A display spider has two short feelers beside its mouth, both swung by one cross shaft. We need half of the soft covering for a feeler's first segment. The other half is its mirror image.

- Datum: the shaft's axis, with X along the segment. The split plane is square to the shaft.
- The shaft is 8 mm in diameter. On it sits a collar, 20 mm in diameter and 16 mm long, centred on the split plane.
- A 6 mm rod runs from the collar along X.
- The head's hard shell curves past the inner side of the root, about 17 mm from the point where the shaft's axis meets the split plane.
- At X = 95 mm the feeler bends by 37° and the next covering begins, about 35 mm across. The joint should halve the angle.
- The same part must fit the left and the right feeler, with the shaft coming from either side.
- 24 a year, outdoors, gloss black.

One part has to serve both feelers, so on one the shaft passes through this half and on the other it doesn't. I run a 10 mm hole right through, 1 mm clear of the shaft all round. On the feeler where this half faces outward the hole stays open, which I accept for the sake of a single part.

It is foam, carved on the router and painted: pocket, groove and hole from the flat split face, then the outside with that face down. The root is a ball of 40 mm diameter, and the segment narrows to about 37 mm at the bend. The far end is cut at 18.5°, half of the 37°, so that both coverings meet on the same face.

A pocket 21 mm across and 8.5 mm deep takes half of the collar with 0.5 mm to spare, and leaves 9.5 mm of foam round it at the split face, 6.5 mm at the edge of the pocket's floor. From there a half-round groove of 6 mm diameter beds the rod, where the glue holds.

The root needs more room than the head leaves it. The ball's radius is 20 mm and the shell lies about 17 mm from its middle, so with the collars where the brief has them the foam is pressed in about 3 mm and rubs off its paint as the feeler swings. A ball of 15.5 mm radius would clear the shell by 1.5 mm, but leave only 2 mm of foam at the edge of the pocket's floor. So I keep the ball, and ask the shaft's designer to move both collars 6 mm outward, on a shaft 12 mm longer. The shell slants there, so this puts the ball's middle about 21.5 mm from it. That leaves a gap of about 1.5 mm, and this part keeps its shape.

The part in build123d (millimetres):

```python
"""Palp root sponge A."""

import math
from collections import namedtuple
from build123d import *

SPONGE_RUN_OUT = 35  # how far the cuts run on past the ends of a sponge's outline
BULB_R = 48
PALP_SHAPE = ((95, -52), (290, -89))
PALP_ROOT_D = 40
PALP_ROOT_GIRTH = ((50, 39), (108, 36))
PALP_SHAFT = 8
COLLAR_D = 20
COLLAR_T = 16
WIRE = 6


def tan(degrees):
    return math.tan(math.radians(degrees))


def mirrored(piece, plane):
    with BuildPart() as other:
        add(mirror(piece, about=plane, mode=Mode.PRIVATE))
    return other.part


def mitred_plan(start, end, reach):
    """Seen in the limb's plane, what lies between two cuts; the outside of the bends is +Y."""
    (a, first), (b, last) = start, end
    return [(a + reach * tan(first), -reach), (b - reach * tan(last), -reach), (b + reach * tan(last), reach), (a - reach * tan(first), reach)]


PALP_MITRE = (PALP_SHAPE[0][1] - PALP_SHAPE[1][1]) / 2
Sponge = namedtuple("Sponge", "girth start end core pockets swollen", defaults=[(), False])
PALP_ROOT_SPONGE = Sponge([(0, PALP_ROOT_D), *PALP_ROOT_GIRTH], None, (PALP_SHAPE[0][0], PALP_MITRE), (WIRE, 0, None),
                          [(0, COLLAR_D + 1, COLLAR_T / 2 + 0.5), (0, PALP_SHAFT + 2, PALP_ROOT_D / 2)])


def sponge_outline(sponge):
    """The line that, turned about X, gives the sponge's outside."""
    points = [(x, d / 2) for x, d in sponge.girth]
    (x0, r0), (x1, r1) = points[0], points[-1]
    with BuildLine(mode=Mode.PRIVATE) as outline:
        if not sponge.start:
            CenterArc((x0, 0), r0, 180, -90)
        (Spline if sponge.swollen else Polyline)(*points)
        if not sponge.end:
            CenterArc((x1, 0), r1, 90, -90)
    return outline.edges().sort_by(Axis.X)


sponge = PALP_ROOT_SPONGE
side = 1

outline, (core, core_start, core_end) = sponge_outline(sponge), sponge.core
box = Curve(outline).bounding_box()
first, last = box.min.X - SPONGE_RUN_OUT, box.max.X + SPONGE_RUN_OUT
with BuildPart() as half:
    with BuildSketch():
        with BuildLine():
            add(outline)
            (x0, d0), (x1, d1) = sponge.girth[0], sponge.girth[-1]
            Polyline(*([(x0, d0 / 2), (x0, 0)] if sponge.start else [(x0 - d0 / 2, 0)]), *([(x1, 0), (x1, d1 / 2)] if sponge.end else [(x1 + d1 / 2, 0)]))
        make_face()
    revolve(axis=Axis.X, revolution_arc=180)
    with BuildSketch(Plane.XY.offset(-1)):
        Polygon(*mitred_plan(sponge.start or (first, 0), sponge.end or (last, 0), BULB_R), align=None)
    extrude(amount=BULB_R + 1, mode=Mode.INTERSECT)
    a, b = first if core_start is None else core_start, last if core_end is None else core_end
    with BuildSketch():  # bed of the steel core
        with Locations(((a + b) / 2, 0)):
            SlotCenterToCenter(b - a, core)
        split(bisect_by=Plane.XZ)
    revolve(axis=Axis.X, mode=Mode.SUBTRACT)
    for x, d, depth in sponge.pockets:
        with Locations((x, 0, 0)):
            Cylinder(d / 2, 2 * depth + (2 if 2 * depth >= sponge.girth[0][1] else 0), mode=Mode.SUBTRACT)

result = half.part if side > 0 else mirrored(half.part, Plane.XY)
```
